Each optical port of a field meter needs a cover that keeps dirt off the fibre end, pulls out by hand and stays in by itself. Depths are from the face of the port's mouth.
1. The mouth is 9.2 x 7.5 mm, in a metal body 12.8 x 9.4 mm.
2. One long side has a key slot 2 mm wide and 7.8 mm deep, which must be closed too.
3. A fixed sleeve, 4.7 mm in diameter, stands in the middle from 6.7 mm down.
4. Latch hooks project from the short sides from 8.7 mm down; stay clear of them.
5. A chain eyelet is held on the middle of the outer face by a 1.6 x 4 mm screw.
6. Used daily at -10 to +50 °C. There are two on each meter, so 40,000 a year.

Friction has to hold the cap through many insertions, which calls for a springy wall. Polypropylene suits that and moulds cheaply.

The plug is 9.0 x 7.3 mm and 8 mm long, so it ends 0.7 mm before the hooks. It is hollow, and that lets it pass over the sleeve. Hollowing also leaves walls of about 0.8 mm at the open end, which can spring in. On each short side a rib swells to 0.2 mm beyond the mouth, 5.5 mm down, and slopes both ways for entry and removal.

A key 1.9 mm wide fills the slot. The flange, 12.4 x 9.2 x 2.8 mm, rests on the port's face. A cored boss behind it gives the chain's screw its thread depth without a thick lump of plastic.

CAD program (CadQuery, mm):

```python
"""Dust cap. Its flange rests on the adapter's mouth at z = 0; its key fills the adapter's slot, and two ribs swell near the plug's open end, where its thin walls spring in."""

from math import radians, tan
import cadquery as cq

RIB_DRAFT = 0.6
PLAY = 0.1
SC_MOUTH = (9.2, 7.5)
SC_SLOT = 2
SC_SLOT_L = 7.8
CAP, CAP_T, CAP_PLUG = (12.4, 9.2, 0.5), 2.8, 8
CAP_WALL, CAP_GRIP, CAP_RIB, CAP_BOSS, CAP_PILOT = 0.9, 0.2, (0.8, 5.5), (3.4, 2.4), 1.3
GAP = 0.3


def rounded(width, height, radius):
    return cq.Sketch().rect(width, height).vertices().fillet(radius)


def posts(places, d, z0, z1, draft=1):
    """Round posts of diameter d at z0, drafted toward z1."""
    height = abs(z1 - z0)
    post = cq.Solid.makeCone(
        d / 2,
        d / 2 - height * tan(radians(draft)),
        height,
        cq.Vector(0, 0, z0),
        cq.Vector(0, 0, z1 - z0),
    )
    return cq.Workplane("XY").pushPoints(places).eachpoint(post)


plug, crest = [v - 2 * PLAY for v in SC_MOUTH], CAP_RIB[0] / 2 + CAP_GRIP

cap = cq.Workplane("XY").placeSketch(rounded(*CAP)).extrude(CAP_T)
cap = cap.union(
    cq.Workplane("XY")
    .workplane(invert=True)
    .placeSketch(rounded(*plug, 0.8))
    .extrude(CAP_PLUG, taper=1)
)

# each rib is straight below the flange, then swells to its crest and tapers to a tip
swell = (CAP_RIB[1] - 1) * CAP_GRIP / (crest - CAP_RIB[0] / 4)
rib = (
    cq.Workplane("XZ")
    .polyline(
        [
            (0, 0),
            (CAP_RIB[0] / 2, 0),
            (CAP_RIB[0] / 2, swell - CAP_RIB[1]),
            (crest, -CAP_RIB[1]),
            (PLAY, -CAP_RIB[1] - 2),
            (0, -CAP_RIB[1] - 2),
        ]
    )
    .close()
    .revolve(360, (0, 0), (0, 1))
)
cap = cap.union(
    cq.Workplane("XY").rarray(SC_MOUTH[0] - CAP_RIB[0], 1, 2, 1).eachpoint(rib.val())
)

# key, round at its lower end
key_r, key_l = (SC_SLOT - PLAY) / 2, SC_SLOT_L - PLAY
cap = cap.union(
    cq.Workplane("XZ", origin=(0, -CAP[1] / 2, 0))
    .moveTo(-key_r, 0)
    .lineTo(-key_r, key_r - key_l)
    .threePointArc((0, -key_l), (key_r, key_r - key_l))
    .lineTo(key_r, 0)
    .close()
    .extrude(-CAP_WALL - GAP)
)

cap = cap.cut(
    cq.Workplane("XY", origin=(0, 0, -CAP_PLUG))
    .placeSketch(rounded(*(v - 2 * CAP_WALL for v in plug), 0.5))
    .extrude(CAP_PLUG + CAP_T / 2, taper=1)
)
cap = cap.union(posts([(0, 0)], CAP_BOSS[0], CAP_T / 2, -CAP_BOSS[1]))
cap = cap.cut(posts([(0, 0)], CAP_PILOT, CAP_T, 0.8 - CAP_BOSS[1], RIB_DRAFT))

result = cap
```
